- A telescopic thigh rail slides on a collar at its mouth. This part sits on the hidden end of the inner tube, guides it a second time and stops it at both ends of travel.
- Datum: the end face of the inner tube, which is 12 mm outside and 8 mm inside.
- Outer tube: 18 mm bore.
- Fully drawn out, the collar's inner shoulder (12.2 mm bore) arrives at the datum and must be stopped there.
- Fully pushed in, the near side of a cross pin in the outer tube lies 12 mm beyond the datum. That is the other stop.
- Loads: about 300 N sideways when drawn out; 270 N of pull against the shoulder if the clamp is loose.
- It slides by hand, dry, only when the length is set.
- 1,600 a year.

Two diameters on one axis make this a turned part. Aluminium is enough for a guide that moves only when someone changes the length, and anodising gives it a harder skin to slide on.

The head is 17.7 mm across, 0.3 mm smaller than the bore, so the rail slides freely without rattling much. It is 12 mm long because that is where the cross pin must stop it. 300 N over 17.7 x 11.5 mm is only 1.5 MPa.

The head's back face overhangs the 12 mm tube and catches the collar's shoulder. That pull tries to draw the plug out, so a 12 mm spigot is bonded into the tube. It is 7.88 mm across, which leaves a thin film for the adhesive; 270 N over 285 mm² is about 1 MPa. Chamfers of 0.5 mm lead both ends in.

CAD program (build123d, mm):

```python
"""Guide plug."""

from build123d import *

LOW = (Align.CENTER, Align.CENTER, Align.MIN)
HIGH = (Align.CENTER, Align.CENTER, Align.MAX)
EDGE = 0.5
ROD_D = 12
ROD_WALL = 2
PLUG_D, PLUG_L, PLUG_SPIGOT, PLUG_PLAY = 17.7, 12, 12, 0.12
bore = ROD_D - 2 * ROD_WALL
head = PLUG_D

with BuildPart() as guide:
    Cylinder(head / 2, PLUG_L, align=HIGH)
    Cylinder((bore - PLUG_PLAY) / 2, PLUG_SPIGOT, align=LOW)
    ends = guide.edges().filter_by(GeomType.CIRCLE).group_by(Axis.Z)
    chamfer(ends[0] + ends[-1], EDGE)

result = guide.part
```
